- Turns with the motor and forces a thin ball bearing into an oval, which drives a strain wave gear.
- Datum: shaft axis, and the bearing's upper face (z = 0).
- Bearing: bore 35 mm, 5 mm wide, inner ring 1 mm thick, radial play 0.01 mm, which must vanish once fitted. It is pressed on from above and needs a stop. Its middle must rise and fall by 0.4 mm, without the ring being stretched by the shape.
- The bearing's cage is 37.1 mm inside before it is sprung, and reaches down to z = -5.6.
- Shaft: 7 mm, with a hub under the cam. Four M3 socket screws on 15 mm go down into the hub; their heads may not stand above z = 0.
- Room below the bearing: 2 mm.
- Speed 2,000 rpm, torque up to 1.4 N m, greased.
- Needed: 5,000 a year.

The bearing ring must bend but not stretch, so the outline is four 90° arcs whose total length equals a circle's. On the seat that gives 35.81 mm along the long axis and 34.21 mm across it. The seat is 0.01 mm larger than the bore, which takes up the play at 208,000 × 0.01/35 = 59 MPa of hoop stress. Cams and bearings are measured and paired, because the seat itself varies by 0.013 mm either way.

It is milled from tempered 42CrMo4 bar. Oval, bore and holes are cut in one set-up, so the oval runs true to the shaft.

A shoulder 1 mm thick and 0.8 mm high stops the bearing and stays clear of the cage. The screw heads sit in counterbores 3.5 mm deep, 0.5 mm below the face, with 2.5 mm of steel under them. Friction carries 1.4 N m with about 0.4 kN per screw.

The part in CadQuery (millimetres):

```python
"""Cam. The bearing's upper face, z = 0 in the brief, lies at z = 20 here."""

import math
import cadquery as cq

cam_top = 20
lead_in = 0.3
cam_bore_d = 7
cam_circle = 15
cam_angles = range(0, 360, 90)
cam_hole_d = 3.4
cam_counterbore_d = 5.8
cam_counterbore_depth = 3.5
cam_hole_edge = 0.2
deflection = 0.4  # at the balls
wave_bore_d = 35
wave_width = 5
wave_bottom = cam_top - wave_width
cam_press = 0.01
cam_seat_r = (wave_bore_d + cam_press) / 2
cam_shoulder_r = 18.3
cam_bottom = wave_bottom - 1
cam_edge = 0.5


def polar(r, angle):
    return cq.Vector(r * math.cos(math.radians(angle)), r * math.sin(math.radians(angle)))


def oval_arcs(r):
    """The four-arc oval, long along x, with the girth of a circle of radius r: centre, radius and first angle of each arc."""
    offset = deflection / (1 - math.sqrt(0.5))
    return [(polar(side * offset, 90 * k), r - side * offset * math.sqrt(0.5), 90 * k - 45) for k, side in enumerate((1, -1, 1, -1))]


def oval(r, z):
    arcs = oval_arcs(r)
    centre, radius, first = arcs[0]
    start = centre + polar(radius, first)
    wire = cq.Workplane("XY", origin=(0, 0, z)).moveTo(start.x, start.y)
    for centre, radius, first in arcs:
        wire = wire.threePointArc(centre + polar(radius, first + 45), centre + polar(radius, first + 90))
    return wire.close()


screws = [polar(cam_circle / 2, angle) for angle in cam_angles]

part = (
    oval(cam_shoulder_r, cam_bottom)
    .extrude(wave_bottom - cam_bottom)
    .union(oval(cam_seat_r, wave_bottom).extrude(wave_width))
    .faces(">Z")
    .edges()
    .chamfer(cam_edge)
)

# Shaft bore, with a lead-in at each end
part = (
    part.faces(">Z")
    .workplane(origin=(0, 0, 0))
    .cskHole(cam_bore_d, cam_bore_d + 2 * lead_in, 90)
    .faces("<Z")
    .edges(cq.selectors.RadiusNthSelector(0))
    .chamfer(lead_in)
)

# Screw holes
part = (
    part.faces(">Z")
    .workplane(origin=(0, 0, 0))
    .pushPoints(screws)
    .cskHole(cam_counterbore_d, cam_counterbore_d + 2 * cam_hole_edge, 90, cam_counterbore_depth)
    .faces(">Z")
    .workplane(origin=(0, 0, 0))
    .pushPoints(screws)
    .hole(cam_hole_d)
)

result = part
```
